On our driverless stacker the loaded mast tips forward and pulls on a thin cross wall, the bulkhead (6.35 mm plate). We need a piece on each side that leads this pull into the stiffer walls around it.

Measure from the bulkhead's rear face and the truck's centreline. The pull is 8.3 kN forward, 327 mm off the centreline, through a pad 51 mm wide. Two M12 screws hold the pad, 715 and 765 mm above the floor; their 18 mm heads bear on the bulkhead's rear face and need a key. The side plate's inner face is 447 mm off the centreline. The next cross wall, the partition, stands 230 mm behind.

The battery is lifted out between the two walls. It reaches 300 mm to each side and comes no nearer to the bulkhead than 55 mm. All the walls are mild steel. 600 a year.

The pull has to travel 120 mm sideways to the side plate, so a flat plate lying in the plane of the force is the stiffest way. I laser-cut it from 6.35 mm S235 and weld it to bulkhead, side plate and partition.

It lies level at 740 mm, midway between the two screws, which leaves about 13 mm from each head to the plate for the key.

The plate fills the whole 230 mm between the walls. Bending at the side plate is then 8,300 × 120 / (6.35 × 230² / 6) = 18 MPa.

Its inner edge stays 326 mm off the centreline, 26 mm clear of the battery. Only at the bulkhead does an ear reach in to 297 mm, so that the weld spans the pad's full width. The ear is 8 mm deep at its tip and 18 mm at its root, well short of the battery. The inner corner has a 6 mm radius against cracking.

The model, in build123d:

```python
"""Mast stay. Leads the mast's pull from the bulkhead into side plate and partition, past the battery's way out.
x runs rearward from the middle of the mast, 104.8 in front of the bulkhead's rear face; y starts at the truck's centreline, and z = 0 is one face of the plate."""

from build123d import *

T6 = 6.35
T8 = 7.94
MAST_DEPTH = 4.75 * IN
MAST_X = MAST_DEPTH / 2
MAST_Y = 352
PAD_DEPTH = 1.5 * IN
PAD_WIDTH = 2 * IN
PAD_Y = MAST_Y - PAD_WIDTH / 2
HALF_WIDTH = 455
INSIDE = HALF_WIDTH - T8
FRONT = MAST_X + PAD_DEPTH
PARTITION = 335
BATTERY_Y = 300

front, ear, inner = FRONT + T6, PAD_Y - 30, BATTERY_Y + 26
with BuildPart() as stay:
    with BuildSketch() as plan:
        Polygon((front, ear), (front + 8, ear), (front + 18, inner), (PARTITION, inner), (PARTITION, INSIDE), (front, INSIDE), align=None)
        fillet(plan.vertices().sort_by_distance((front + 18, inner))[0], 6)
    extrude(amount=T6)

result = stay.part
```
